- Carries a mortising machine's fence and slides it towards or away from the chisel.
- Datum: the bar's front end, distances to the rear.
- Fence: a machined face butts on the front end. An M8 screw enters 11 mm along the axis. A flat pad lies 11.5 mm below the axis, from 0 to 35 mm.
- Hold-down post: upright 12 mm hexagon at 28 mm, corners fore and aft, standing on that pad and locked by an M6 set screw from the side. It brings 40 Nm.
- Guide: a 25 mm bore, about 43 mm long. Its front face must stop the bar at 65 mm; the bar travels 55 mm forward from there.
- A spring, 34 mm outside, pushes forwards with up to 81 N and needs a seat near 41 mm.
- Stop parts with 25 mm bores clamp on between 206 and 231 mm.
- Sideways: 33 Nm from the fence. 3,000 a year.

Most of the work here is turning, drilling and tapping, so I use free-cutting steel 11SMnPb30, blackened. The sliding length is 24.95 mm, which gives 0.05 mm of play in the guide. The bar is 242 mm long, so the stop parts have 11 mm to spare behind them.

The front 65 mm is thicker, at 27 mm. Its shoulder is the rear stop, and it leaves about 7 mm of steel on each side of the post's hexagon at mid-height. That hole is broached right through at 12.1 mm, so the post can stand on the fence's pad.

Flats 23 mm apart run over the first 36 mm. The lower one lies on the pad and keeps the bar from turning in the fence. The M8 thread is 14 mm deep and stops short of the hexagon. A 4 mm cross-hole at 39 mm takes an m6 pin, which is the spring's seat. I have the hole reamed to 4 H7 (4.000 to 4.012 mm): at 3.97 mm it would be 0.034 to 0.042 mm smaller than the pin, which would jam or buckle on its way through 27 mm of steel. In the H7 hole the pin is between 0.012 mm tight and 0.008 mm loose, so one that goes in by hand needs a drop of retaining compound.

The part in CadQuery (millimetres):

```python
"""Fence bar."""

import math

import cadquery as cq

PLAY = 0.05  # comes off every shaft that runs or slides
PITCH = {4: 0.7, 5: 0.8, 6: 1, 8: 1.25, 10: 1.5}  # ISO coarse threads
BAR_D = 25
BAR_L = 242
BAR_HEAD_D, BAR_HEAD_L, BAR_FLATS, BAR_FLAT_L, BAR_PIN, BAR_POST = 27, 65, 23, 36, 39, 28
BAR_SCREW = 8
BAR_TAP = 14
HEX_AF = 12
BAR_HEX = HEX_AF + 0.1  # the post goes right through the bar, and stands on the fence's pad
PX = (1, 0, 0)
PZ = (0, 0, 1)


def turned(*points):
    """Revolves (r, z) points about z."""
    return cq.Workplane("XZ").polyline(points).close().revolve(360, (0, 0), (0, 1))


def pilot_depth(d, depth):
    return depth + 3 * PITCH[d]


def tapped(d, depth):
    """A blind thread, with its tap-drill hole and the drill's point."""
    core = round(d - PITCH[d], 1)
    pilot = pilot_depth(d, depth)
    return turned(
        (0, 0), (d / 2, 0), (d / 2, depth), (core / 2, depth), (core / 2, pilot), (0, pilot + 0.3 * core)
    )


def bar_profile():
    r, h = (BAR_D - PLAY) / 2, BAR_HEAD_D / 2
    return [(h - 0.5, 0), (h, 0.5), (h, BAR_HEAD_L), (r, BAR_HEAD_L), (r, BAR_L - 2), (r - 2, BAR_L)]


# x is up, z runs to the rear
bar = turned((0, 0), *bar_profile(), (0, BAR_L))

flats = (
    cq.Workplane("XY")
    .pushPoints([(side * (BAR_FLATS + BAR_D) / 2, 0) for side in (-1, 1)])
    .rect(BAR_D, 2 * BAR_D)
    .extrude(BAR_FLAT_L)
)
post = (
    cq.Workplane(cq.Plane(origin=(0, 0, BAR_POST), xDir=PZ, normal=PX))
    .polygon(6, BAR_HEX / math.cos(math.pi / 6))
    .extrude(BAR_D, both=True)
)
post_screw = cq.Workplane("XZ", origin=(0, 0, BAR_POST)).circle(6 / 2).extrude(-BAR_D)
pin = cq.Workplane("XZ", origin=(0, 0, BAR_PIN)).circle(4 / 2).extrude(BAR_D, both=True)  # reamed to 4 H7 for an m6 pin

result = bar.cut(flats).cut(post).cut(post_screw).cut(pin).cut(tapped(BAR_SCREW, BAR_TAP))
```
